Body of a four-jaw robot gripper, 400 a year: air at up to 8 bar moves a piston 14 mm, and its wedge moves each jaw 8 mm. Heights from the finger-side face: jaws 15 mm wide and 18.8 high run at 45, 135, 225 and 315°, with ribs 21.5 mm across at 5.5, 10 and 14.5; a 59 mm wedge rises to 23.9 on a 16 mm rod; the 68 mm piston stops at 32, its 65 mm skirt at 29. At 55 sits a 94 mm cover (four M5 on 81 mm, 4 mm dowel), and an adapter's M8 bolts pass on 82 mm at 0, 90, 180 and 270°; air enters 39.5 mm out at 249.5 and 290.5°, or M7 side ports; two M2.5 screws hold a plate below, 4 mm inductive switches sit 50.5 mm out over the jaws at 45 and 135°, each in a bracket with two M3 screws, magnetic ones 41 mm out at 69.5 and 110.5° follow the piston's magnets, and each jaw brings 59 N·m, snagged 89.

Jaw guides, cylinder and bolt seats must stay true to each other, so they share one block of 7075-T6, turned and milled from bar. An M8 head at 18 kN presses about 340 MPa on its seat, more than 6061 bears.

The bore leaves 2.8 mm of wall to the bolt holes. The two guide slots cross the whole body, so a broach can run straight through; hard anodising gives them a wearing face. The flange is 112 mm across to lengthen the guides: with 13 mm of loaded flank over some 33.5 mm, 59 N·m makes about 24 MPa, and 89 N·m 37 MPa.

Between the wedge's pocket, which ends at 24.5 mm, and the cylinder floor at 32 mm stands a 7.5 mm wall that guides the rod and holds its seal. A ring-shaped well round the rod boss goes down to 27.5 mm. It clears the piston's skirt by 1.5 mm and lets the closing air in below the piston. Scallops in the flange's sides take the bolt heads.

CAD program (build123d, mm):

```python
"""Housing."""

from math import acos, cos, degrees, radians, sin, tan
from build123d import *

BORE_D = 68
ROD_D = 16
JAW_ANGLES = (45, 135, 225, 315)
FRONT, REAR = 270, 90
FLANGE_D = 112
DRUM_D = 94
HOUSING_H = 55
FLANGE_TOP = 34
SHELF_Z = 17.5
FLATS = 97
BEVEL_H, BEVEL_ANGLE = 6.5, 30
EDGE = 0.3
NOTCH_X, NOTCH_Y = -53, 9
NOTCH_R = 3  # the notch's inside corner keeps the cutter's radius
BOLT_CIRCLE = 82
BOLT_ANGLES = (0, 90, 180, 270)
BOLT_HOLE, BOLT_EDGE = 8.4, 0.4  # ISO 273 fine; the chamfer clears the radius under the head
SCALLOP_W, SCALLOP_EDGE_R = 14.5, 0.8
DOWEL_CIRCLE = 84
JAW_W, JAW_OVER_RIBS = 15, 21.5
GUIDE_DEPTH = 19
RIBS, RIB_FIRST, RIB_PITCH = 3, 5.5, 4.5
RIB_FLANK = 15
RIB_ROOT = 3
RIB_HEIGHTS = [RIB_FIRST + k * RIB_PITCH for k in range(RIBS)]
RELIEF = 0.2  # between faces that pass without bearing
BORE_FLOOR = 32
BORE_LEAD_H, BORE_LEAD_W = 1, 0.4
WELL_D, WELL_FLOOR, BOSS_D = 67, 27.5, 26  # ring-shaped well round the rod boss
POCKET_L, POCKET_W, POCKET_R, POCKET_TOP = 65, 14, 4, 24.5  # room for the wedge
ROD_GROOVE_D, ROD_GROOVE_W, ROD_GROOVE_Z = 19.4, 2.5, 27
ROD_LEAD = 0.5
PORT_SPREAD = 20.5
PORT_A, PORT_B = FRONT + PORT_SPREAD, FRONT - PORT_SPREAD
PORT_Z = 44.5
PORT_THREAD, PORT_PITCH, PORT_THREAD_DEPTH, PORT_DEPTH = 7, 1, 6.6, 9.3
PORT_SEAT_D, PORT_SEAT_R = 12, 46.5
AIR_D, AIR_R = 4, 39.5  # upright drillings, wide enough for a piston stroke in 0.04 s
AIR_NOTCH_H = 3
CROSS_Z = 30
CROSS_DEPTH = (FLANGE_D - WELL_D) / 2 + 1
GRUB = 5
GRUB_SUNK = 1
GRUB_MOUTH = 6.2
GRUB_THREAD_DEPTH = 7.5
PURGE_ANGLE, PURGE_Z, PURGE_END_R = PORT_A - FRONT, 22, 12  # purge port M5
PLUG_HEAD_H = 3
COVER_H = 6
COVER_SCREW, COVER_SCREW_L, COVER_SCREW_CIRCLE = 5, 16, 81
SCREW_SUNK = 0.1
DOWEL_D = 4
DOWEL_IN = 6.5
DOWEL_ANGLE = 160
PLATE_T = 1.5
PLATE_SCREW = 2.5
PLATE_SCREW_L = 6
PLATE_SCREW_R = 21
SENSED_ANGLES = JAW_ANGLES[:2]
SENSOR_R = 50.5
SENSOR_HOLE = 4.2
SENSOR_WINDOW, SENSOR_LEDGE = 3.4, 0.3  # an inductive switch stops on this ledge, 0.5 over its cam
SWITCH_ANGLES = (REAR - PORT_SPREAD, REAR + PORT_SPREAD)
SWITCH_R = 41  # the bores run right through: a 22 mm switch goes in from either face and follows the whole stroke
SWITCH_ENTRY_D, SWITCH_ENTRY_H = 4.5, 24  # wider from the finger side
SWITCH_SLIT, SWITCH_SLIT_Z = 3, 26  # the slit passes its key and cable, down to this height
BRACKET_H = 11
BRACKET_SCREW, BRACKET_SCREW_L, BRACKET_SCREWS = 3, 16, ((51.2, -5.5), (50.2, -12))
PITCH = {2.5: 0.45, 3: 0.5, 5: 0.8, 8: 1.25}
POINT = tan(radians(31))  # a drill's point, in radii
REAMED, REAMER_ROOM = 0.2, 0.5  # what a reamer takes, and the drilled hole left under it
ON_FLOOR = (Align.CENTER, Align.CENTER, Align.MIN)
FAR = 150


def polar(r, angle):
    return r * cos(radians(angle)), r * sin(radians(angle))


def turned(x, y, angle):
    return x * cos(radians(angle)) - y * sin(radians(angle)), x * sin(radians(angle)) + y * cos(radians(angle))


def upward(places, z):
    """Seats on a face that looks toward the robot."""
    return [Pos(x, y, z) for x, y in places]


def downward(places, z):
    """Seats on a face that looks toward the fingers."""
    return [Pos(x, y, z) * Rot(180, 0, 0) for x, y in places]


def radial(angle, r, z):
    """A seat that looks outward."""
    return Rot(0, 0, angle) * Pos(r, 0, z) * Rot(0, 90, 0)


def core(d):
    """The tap drill for a coarse thread."""
    return round(d - PITCH[d] + 0.02, 1) if d > 3 else d - PITCH[d]


def thread_depths(d, engaged):
    """Depth of the thread, and of its core hole, for a screw that goes in so far."""
    thread = round(engaged + 1.5 * PITCH[d] + 0.1, 1)
    return thread, round(thread + 1.5 * PITCH[d] + 0.2, 1)


def drilled(d, depth):
    """A blind hole with the drill's point, down from z = 0."""
    with BuildPart() as hole:
        with BuildSketch(Plane.XZ):
            Polygon((0, 0), (0, -depth - POINT * d / 2), (d / 2, -depth), (d / 2, 0), align=None)
        revolve(axis=Axis.Z)
    return hole.part


def tapped(d, thread, depth):
    """A blind tapped hole, down from z = 0."""
    core_hole = drilled(core(d), depth)
    with BuildPart() as hole:
        add(core_hole)
        Hole(d / 2, thread, mode=Mode.ADD)
        split(bisect_by=Plane.XY, keep=Keep.BOTTOM)
    return hole.part


def rib_half(w, play=0.0):
    """Half a rib's thickness, w from the jaw's middle."""
    return RIB_ROOT / 2 - (w - JAW_W / 2) * tan(radians(RIB_FLANK)) - play


def guide_section(low, high, relief=0.0, play=0.0):
    """Corners (across, height) of a jaw's section, or of its guide slot."""
    root, tip = JAW_W / 2 + relief, JAW_OVER_RIBS / 2 + relief
    side = [(root, low)]
    for z in RIB_HEIGHTS:
        side += [(w, z + way * rib_half(w, play)) for w, way in ((root, -1), (tip, -1), (tip, 1), (root, 1))]
    side.append((root, high))
    return side + [(-w, z) for w, z in reversed(side)]


BOLTS = [polar(BOLT_CIRCLE / 2, a) for a in BOLT_ANGLES]
COVER_SCREWS = [polar(COVER_SCREW_CIRCLE / 2, a) for a in JAW_ANGLES]
DOWEL = polar(DOWEL_CIRCLE / 2, DOWEL_ANGLE)
AIR_A, AIR_B = polar(AIR_R, PORT_A), polar(AIR_R, PORT_B)
PLATE_SCREWS = [(PLATE_SCREW_R, 0), (-PLATE_SCREW_R, 0)]
SENSORS = [polar(SENSOR_R, a) for a in SENSED_ANGLES]
BRACKET_HOLES = [turned(x, y, a) for a in SENSED_ANGLES for x, y in BRACKET_SCREWS]
SWITCHES = [polar(SWITCH_R, a) for a in SWITCH_ANGLES]
COVER_THREAD = thread_depths(COVER_SCREW, COVER_SCREW_L - COVER_H + SCREW_SUNK)
PLATE_THREAD = thread_depths(PLATE_SCREW, PLATE_SCREW_L - PLATE_T)
BRACKET_THREAD = thread_depths(BRACKET_SCREW, BRACKET_SCREW_L - BRACKET_H)


def switch_slots(top, slit_end):
    """The two round slots for magnetic switches, up from z = 0; their slits open toward the rear."""
    with BuildPart() as slots:
        with Locations(*SWITCHES):
            Cylinder(SENSOR_HOLE / 2, top, align=ON_FLOOR)
        with BuildSketch(Plane.XZ.offset(-SWITCHES[0][1])):
            for x, _ in SWITCHES:
                SlotCenterPoint((x, top), (x, slit_end + SWITCH_SLIT / 2), SWITCH_SLIT)
        extrude(amount=-SWITCH_R)
    return slots.part


slots = switch_slots(HOUSING_H, SWITCH_SLIT_Z)
with BuildPart() as housing:
    # Stepped body, cylinder bore, and the rod's guide with its seal groove
    with BuildSketch(Plane.XZ):
        rod, bore, drum, flange = ROD_D / 2, BORE_D / 2, DRUM_D / 2, FLANGE_D / 2
        Polygon((rod, 0), (flange, 0), (flange, FLANGE_TOP - EDGE), (flange - EDGE, FLANGE_TOP),
                (drum, FLANGE_TOP), (drum, HOUSING_H - EDGE), (drum - EDGE, HOUSING_H), (bore + BORE_LEAD_W, HOUSING_H),
                (bore, HOUSING_H - BORE_LEAD_H), (bore, BORE_FLOOR), (rod + EDGE, BORE_FLOOR), (rod, BORE_FLOOR - EDGE), align=None)
        with Locations((rod, ROD_GROOVE_Z)):
            Rectangle((ROD_GROOVE_D - ROD_D) / 2, ROD_GROOVE_W, align=Align.MIN, mode=Mode.SUBTRACT)
        with Locations((BOSS_D / 2, WELL_FLOOR)):
            Rectangle((WELL_D - BOSS_D) / 2, BORE_FLOOR - WELL_FLOOR, align=Align.MIN, mode=Mode.SUBTRACT)
    revolve(axis=Axis.Z)

    # Four bevelled flats, each with a scallop and a bolt hole
    for angle in BOLT_ANGLES:
        with BuildSketch(Plane.XZ.rotated((0, 0, angle))):
            Polygon((FLATS / 2 - BEVEL_H * tan(radians(BEVEL_ANGLE)), 0), (FLANGE_D, 0), (FLANGE_D, SHELF_Z),
                    (FLATS / 2, SHELF_Z), (FLATS / 2, BEVEL_H), align=None)
        extrude(amount=FLANGE_D / 2, both=True, mode=Mode.SUBTRACT)
    with BuildSketch() as scallops:
        Rectangle(FAR, FAR)
        Rectangle(FLATS, FLATS, mode=Mode.SUBTRACT)
        with PolarLocations(BOLT_CIRCLE / 2 + SCALLOP_W / 2, len(BOLT_ANGLES)):
            SlotCenterToCenter(SCALLOP_W, SCALLOP_W)
        fillet(scallops.vertices().filter_by(lambda v: FLATS / 2 < Vector(v).length < FLANGE_D / 2), SCALLOP_EDGE_R)
    extrude(amount=SHELF_Z, mode=Mode.SUBTRACT)
    with Locations(*downward(BOLTS, SHELF_Z)):
        CounterSinkHole(BOLT_HOLE / 2, BOLT_HOLE / 2 + BOLT_EDGE, counter_sink_angle=90)

    # Chamfers along the scallops' mouths and the flange's free edges
    with BuildSketch():
        with PolarLocations(BOLT_CIRCLE / 2 + SCALLOP_W / 2, len(BOLT_ANGLES)):
            SlotCenterToCenter(SCALLOP_W, SCALLOP_W + 2 * EDGE)
    extrude(amount=2 * EDGE, taper=45, mode=Mode.SUBTRACT)
    span = degrees(acos(FLATS / FLANGE_D))
    for angle in BOLT_ANGLES:
        with BuildSketch(Plane.XZ.rotated((0, 0, angle - span))):
            Polygon((flange - 2 * EDGE, SHELF_Z - EDGE), (flange + EDGE, SHELF_Z - EDGE), (flange + EDGE, SHELF_Z + 2 * EDGE), align=None)
        revolve(axis=Axis.Z, revolution_arc=2 * span, mode=Mode.SUBTRACT)

    # Notch in the flange's rim
    with BuildSketch(Plane.XY.offset(SHELF_Z)):
        with Locations((NOTCH_X, NOTCH_Y)):
            RectangleRounded(FLANGE_D / 4, FLANGE_D / 4, NOTCH_R, align=(Align.MAX, Align.MIN))
    extrude(amount=FLANGE_TOP - SHELF_Z, mode=Mode.SUBTRACT)

    # Two crossing toothed guides, and the wedge's pocket above them
    for angle in JAW_ANGLES[:2]:
        with BuildSketch(Plane.YZ.rotated((0, 0, angle))):
            Polygon(*guide_section(-1, GUIDE_DEPTH, RELIEF), align=None)
        extrude(amount=FLANGE_D, both=True, mode=Mode.SUBTRACT)
    with BuildSketch():
        for angle in JAW_ANGLES[:2]:
            RectangleRounded(POCKET_L, POCKET_W, POCKET_R, rotation=angle)
    extrude(amount=POCKET_TOP, mode=Mode.SUBTRACT)
    with Locations((0, 0, POCKET_TOP)):
        Cone(ROD_D / 2 + ROD_LEAD, ROD_D / 2, ROD_LEAD, align=ON_FLOOR, mode=Mode.SUBTRACT)

    # Side ports: seat, thread and core hole
    with Locations(*[radial(a, PORT_SEAT_R, PORT_Z) for a in (PORT_A, PORT_B)]):
        Cylinder(PORT_SEAT_D / 2, PLUG_HEAD_H, align=ON_FLOOR, mode=Mode.SUBTRACT)
        Hole(PORT_THREAD / 2, PORT_THREAD_DEPTH)
        Hole((PORT_THREAD - PORT_PITCH) / 2, PORT_DEPTH)

    # Air A: down to its side port, and through a notch into the room above the piston
    with Locations(*upward([AIR_A], HOUSING_H)):
        Hole(AIR_D / 2, HOUSING_H - PORT_Z)
    with BuildSketch(Plane.XY.offset(HOUSING_H)):
        SlotCenterPoint(polar(BORE_D / 2, PORT_A), AIR_A, AIR_D)
    extrude(amount=-AIR_NOTCH_H, mode=Mode.SUBTRACT)

    # Air B: down through its side port to the cross drilling, which opens below the piston
    with Locations(*upward([AIR_B], HOUSING_H)):
        add(drilled(AIR_D, HOUSING_H - CROSS_Z), mode=Mode.SUBTRACT)
    cross, purge = radial(PORT_B, FLANGE_D / 2, CROSS_Z), radial(PURGE_ANGLE, FLANGE_D / 2, PURGE_Z)
    for seat, depth in ((cross, CROSS_DEPTH), (purge, FLANGE_D / 2 - PURGE_END_R)):
        with Locations(seat):
            add(tapped(GRUB, GRUB_THREAD_DEPTH, depth), mode=Mode.SUBTRACT)
            CounterSinkHole(GRUB / 2, GRUB_MOUTH / 2, GRUB_SUNK, 90)

    # Threads and dowel hole for the cover, threads for the centre plate
    with Locations(*upward(COVER_SCREWS, HOUSING_H)):
        add(tapped(COVER_SCREW, *COVER_THREAD), mode=Mode.SUBTRACT)
    with Locations(*upward([DOWEL], HOUSING_H)):
        CounterSinkHole(DOWEL_D / 2, DOWEL_D / 2 + EDGE, DOWEL_IN, 90)
        add(drilled(DOWEL_D - REAMED, DOWEL_IN + REAMER_ROOM), mode=Mode.SUBTRACT)
    with Locations(*downward(PLATE_SCREWS, 0)):
        add(tapped(PLATE_SCREW, *PLATE_THREAD), mode=Mode.SUBTRACT)

    # Seats and windows for the inductive switches, threads for their brackets, and the switch slots
    with Locations(*upward(SENSORS, FLANGE_TOP)):
        CounterBoreHole(SENSOR_WINDOW / 2, SENSOR_HOLE / 2, FLANGE_TOP - GUIDE_DEPTH - SENSOR_LEDGE, FLANGE_TOP - GUIDE_DEPTH + 1)
    with Locations(*upward(BRACKET_HOLES, FLANGE_TOP)):
        add(tapped(BRACKET_SCREW, *BRACKET_THREAD), mode=Mode.SUBTRACT)
    add(slots, mode=Mode.SUBTRACT)
    with Locations(*downward(SWITCHES, 0)):
        add(drilled(SWITCH_ENTRY_D, SWITCH_ENTRY_H), mode=Mode.SUBTRACT)
        CounterSinkHole(SWITCH_ENTRY_D / 2, SWITCH_ENTRY_D / 2 + EDGE, 1, 90)

result = housing.part
```
